Each front caster of a mower swivels in a sleeve at the end of a carrying arm.

- The caster's stem is 24.9 mm thick and turns in two bought bronze bushes, 25 mm bore, 28 mm outside and 25 mm long, pressed in.
- The arm is a steel box tube, 40 mm wide and 50 mm high, shaped to the sleeve and welded to it. Its middle is 5.5 mm above the sleeve's.
- The wheel carries up to 1.7 kN, 70 mm to one side of the stem's axis, and swivels all round.
- Spacers of 38 mm diameter bear on both end faces.
- Grease enters from the front, opposite the arm, through a boss with a 11.8 mm spigot, and has to reach both bushes.
- Up to 135.5 mm of the stem's length is free for the sleeve, once the spacers and the linch pin above them have their room.
- Mud and hosing. 600 a year.

What wears here is the pair of bushes, so the sleeve's length is chosen for them. At 135 mm, with each bush 1 mm inside its end, their middles are 108 mm apart. The wheel's 1.7 kN at 70 mm then loads each with 1,700 x 70 / 108 = 1.1 kN, or 1.8 N/mm² on 25 x 25 mm.

The sleeve is thick S355 tube, 40 mm outside, as wide as the arm, so the weld runs round it evenly. The 28 mm bore leaves a 6 mm wall. Welding pulls the sleeve out of round, so the bore is finished afterwards, to H7, in one pass for both bushes.

Between the bushes 83 mm of bore stays open as a grease store. A 12 mm hole through the front wall at mid-length takes the boss's spigot and feeds both bushes alike.

The ends are faced for the spacers, and their chamfered bores lead the bushes in.

CAD program (CadQuery, mm):

```python
"""Sleeve."""

import cadquery as cq

EDGE = 0.5
SLEEVE_D = 40
SLEEVE_L = 135
BOSS_SPIGOT = 12
LINER_D = 28

# tube with chamfered ends
sleeve = (
    cq.Workplane("XY")
    .circle(SLEEVE_D / 2)
    .circle(LINER_D / 2)
    .extrude(SLEEVE_L)
    .edges("%CIRCLE")
    .chamfer(EDGE)
)

# spigot hole through the -X wall only
spigot_hole = (
    cq.Workplane("YZ", origin=(0, 0, SLEEVE_L / 2))
    .circle(BOSS_SPIGOT / 2)
    .extrude(-SLEEVE_D)
)

result = sleeve.cut(spigot_hole)
```
